This is the motor side of an oil-filled, three-stage spur gear case, 100 a year. The far side holds the same bearings at the same depths.

Datum: joint face and output axis; X toward the motor's axis, Z outward.

- Shafts at X 0, 111, 201 and 279. Ball bearings 6211, 6207, 6205 and 6204, inner faces at Z 67, outer rings sliding with 0.2 mm end play.
- Largest gears on this side: 171 mm across at X 0 up to Z 25; 132 mm at X 201 up to Z 62.
- The output shaft, 55 mm, passes out through a 55 x 72 x 8 lip seal, changeable from outside.
- At X 279 a motor carrier seats at Z 94, with a 47 mm spigot and four M8 screws on a 66 mm circle.
- Two 8 mm dowels stand in the far side at (-95.3, 55.0) and (218.2, -90.8).

Peak output 1420 N·m; up to 11 kN on a bearing. The case must part without prying.

The shape is a closed shell with four deep bearing seats, which suits sand-cast iron; it also damps gear noise. The outer wall follows the gears, from a 100 mm radius at the output to 75 mm at the motor. It is nominally 10 mm thick and clears the gears by about 4 mm.

The outline is symmetric about the line of shafts, so the same pattern can make the far side. The price is three small bosses that stay unmachined here. Draft is 1.5 degrees, with 3 mm of stock on joint, pad and bearing seats.

All four seats are bored from the joint face in one clamping, which keeps the shafts parallel. A 50 mm wide rib ties their bosses together. The seat at X 279 runs right through for the carrier's spigot. The lip seal has its own bore from outside.

A 20 mm rim takes eleven M8 screws. The dowel holes are 8.05 mm, to slide on, and two M8 threads press the halves apart.

The model, in CadQuery:

```python
"""Motor case half."""

import math
import cadquery as cq

sides = (-1, 1)
lead_in = 1
output_bearing = (55, 100, 21)
third_bearing, second_bearing, input_bearing = (35, 72, 17), (25, 52, 15), (20, 47, 14)  # 6207, 6205, 6204
axle_seal = (55, 72, 8)
draft, stock = 1.5, 3  # of the castings
stage_1, stage_2, stage_3 = (1.5, 18, 86), (2, 17, 73), (3, 19, 55)  # module, pinion, gear
third_x = stage_3[0] * (stage_3[1] + stage_3[2]) / 2
second_x = third_x + stage_2[0] * (stage_2[1] + stage_2[2]) / 2
input_x = second_x + stage_1[0] * (stage_1[1] + stage_1[2]) / 2
span = 67  # from the joint face to each bearing
case_r, nose_r, case_wall, case_floor, case_depth, case_rim, case_rim_t = 100, 75, 10, 8, 66, 20, 12
case_bosses = [(0, 64, 101), (third_x, 48, 92), (second_x, 37, 90), (input_x, 50, 94)]  # X, radius, height
pad_z, case_rib = case_bosses[3][2], (50, 88)  # the rib joins the bosses: width, height
seal_z = span + output_bearing[2] + 4
spot_d = 16
spot_z = 10
oil_level = 17  # below the shafts: the middle of the lowest ball of the smallest bearing
plug_spots, plug_r, plug_z = [(66, 62), (66, -62), (162, oil_level)], 15, pad_z  # drain, filler, sight glass
lantern_pcd = 66


def circle_of(count, pcd, start=45):
    turns = [math.radians(start + 360 * k / count) for k in range(count)]
    return [(pcd / 2 * math.cos(a), pcd / 2 * math.sin(a)) for a in turns]


def disc(d, z0, z1, places=((0, 0),)):
    """A cylinder along Z from z0 to z1, at each of the places."""
    return cq.Workplane("XY", origin=(0, 0, z0)).pushPoints(places).circle(d / 2).extrude(z1 - z0)


def cone(r0, r1, z0, z1, x=0, y=0):
    """A cone along Z, of radius r0 at z0 and r1 at z1."""
    return cq.Workplane(obj=cq.Solid.makeCone(r0, r1, z1 - z0, cq.Vector(x, y, z0)))


def blind_thread(d, pitch, depth, z, places):
    """The tool for tapped holes down from z, drilled three pitches deeper."""
    drill = round(d - pitch + 0.01, 1)
    return disc(d, z - depth, z, places).union(disc(drill, z - depth - 3 * pitch, z, places))


def root_edges(part, z):
    """The edges where something rises from the level face at z."""
    level = part.faces("|Z").filter(lambda face: abs(face.Center().z - z) < 0.1)
    return part.newObject([edge for face in level.vals() for wire in face.innerWires() for edge in wire.Edges()])


case_lean = math.degrees(math.asin((case_r - nose_r) / input_x))


def case_point(x, angle, more):
    """A point that lies more outside the case's wall, at that angle from the place x on its middle line."""
    r = case_r - (case_r - nose_r) * x / input_x + more
    return x + r * math.cos(math.radians(angle)), r * math.sin(math.radians(angle))


def case_plan(more, z):
    return (
        cq.Workplane("XY", origin=(0, 0, z))
        .moveTo(*case_point(0, 90 - case_lean, more))
        .threePointArc(case_point(0, 180, more), case_point(0, case_lean - 90, more))
        .lineTo(*case_point(input_x, case_lean - 90, more))
        .threePointArc(case_point(input_x, 0, more), case_point(input_x, 90 - case_lean, more))
        .close()
    )


case_screws = [case_point(0, 180, case_rim / 2)] + [case_point(x, s * angle, case_rim / 2) for s in sides for x, angle in
               ((0, 122), (45, 90 - case_lean), (155, 90 - case_lean), (265, 90 - case_lean), (input_x, 35))]
case_dowels = [case_point(0, 150, case_rim / 2), case_point(210, case_lean - 90, case_rim / 2)]
case_jacks = [(x, -y) for x, y in case_dowels]  # M8 in the motor half, to press it off the dowels
pad_screws = [(input_x + x, y) for x, y in circle_of(4, lantern_pcd)]
arm_dowels, dowel_l = circle_of(2, lantern_pcd, 0), 24
dowel_d = 8
dowel_play = 0.05
case_pockets = [(0, output_bearing), (third_x, third_bearing), (second_x, second_bearing), (input_x, input_bearing)]
end_play = 0.2  # of each shaft, a side


def case_room():
    """What the core leaves hollow: the room of the gears, the bearing pockets and the hole for the axle."""
    room = case_plan(-case_wall, -stock).extrude(case_depth + stock, taper=draft).faces(">Z").edges().fillet(3)
    for x, (_, outside, width) in case_pockets:
        r, floor = outside / 2 - stock, case_depth + width - stock
        room = room.union(cone(r, r - 1, case_depth, floor, x).faces(">Z").edges().fillet(3))
    return room.union(cone(axle_seal[0] / 2, axle_seal[0] / 2 - 1.5, case_depth, case_bosses[0][2]))


def case_casting():
    """Both halves come from this one pattern: joint face down, with stock on it, on the pads and in the bearing pockets."""
    back = case_depth + case_floor
    casting = case_plan(0, -stock).extrude(back + stock, taper=draft).faces(">Z").edges().fillet(10)
    casting = casting.union(case_plan(case_rim, -stock).extrude(case_rim_t + stock, taper=draft))
    casting = root_edges(casting, case_rim_t).fillet(2)
    for x, y, r, height in [(x, 0, r, h + stock * (x == input_x)) for x, r, h in case_bosses] + [(x, y, plug_r, plug_z + stock) for x, y in plug_spots]:
        casting = casting.union(cone(r + 1, r, case_depth, height, x, y))
    rib = (
        cq.Workplane("XY", origin=(input_x / 2, 0, case_depth))
        .rect(input_x, case_rib[0])
        .extrude(case_rib[1] - case_depth, taper=draft)
    )
    casting = casting.union(rib)
    casting = root_edges(casting, back).fillet(3)
    return casting.cut(case_room())


def case_bores(motor_side):
    """What is bored from the joint face: X, diameter, floor. The motor carrier's spigot closes the input bore of the motor half."""
    bores = [(x, b[1], pad_z + stock if motor_side and x == input_x else span + b[2] + end_play) for x, b in case_pockets]
    reliefs = [(x, b[1] - 10, span + b[2] + 1.5) for x, b in case_pockets[1:3 if motor_side else 4]]
    return bores + reliefs + [(0, output_bearing[1] - 10, span + output_bearing[2] + 1.5), (0, axle_seal[0] + 5, case_bosses[0][2])]


motor_side = True

half = case_casting().cut(disc(4 * input_x, -2 * stock, 0))  # the joint face
for x, d, floor in case_bores(motor_side):
    half = half.cut(disc(d, case_depth, floor, [(x, 0)]))
for x, (_, outside, _) in case_pockets:
    half = half.cut(cone(outside / 2 + lead_in, outside / 2, case_depth, case_depth + lead_in, x))

# the axle's seal goes in from outside
seal_top = case_bosses[0][2]
half = half.cut(disc(axle_seal[1], seal_z, seal_top))
half = half.cut(cone(axle_seal[1] / 2, axle_seal[1] / 2 + lead_in, seal_top - lead_in, seal_top))

half = half.cut(disc(2 * case_bosses[3][1] + 4, pad_z, pad_z + stock, [(input_x, 0)]))
half = half.cut(blind_thread(8, 1.25, 16, pad_z, pad_screws))
half = half.cut(disc(dowel_d + dowel_play * motor_side, 0, 2 * case_rim_t, [(x, y if motor_side else -y) for x, y in case_dowels]))
half = half.cut(disc(9 if motor_side else 8, 0, 2 * case_rim_t, case_screws))
if motor_side:
    half = half.cut(disc(spot_d, spot_z, case_rim_t, case_screws))
    half = half.cut(disc(8, 0, 2 * case_rim_t, case_jacks))
else:
    arm_places = [(input_x + x, y) for x, y in arm_dowels]
    half = half.cut(disc(dowel_d, pad_z - dowel_l / 2 - 0.5, pad_z, arm_places))
    half = half.cut(disc(7.8, pad_z - dowel_l / 2 - 3, pad_z, arm_places))
    half = half.cut(disc(2 * plug_r + 2, plug_z, plug_z + stock, plug_spots))
    half = half.cut(disc(16, case_depth, plug_z, plug_spots))

result = half
```
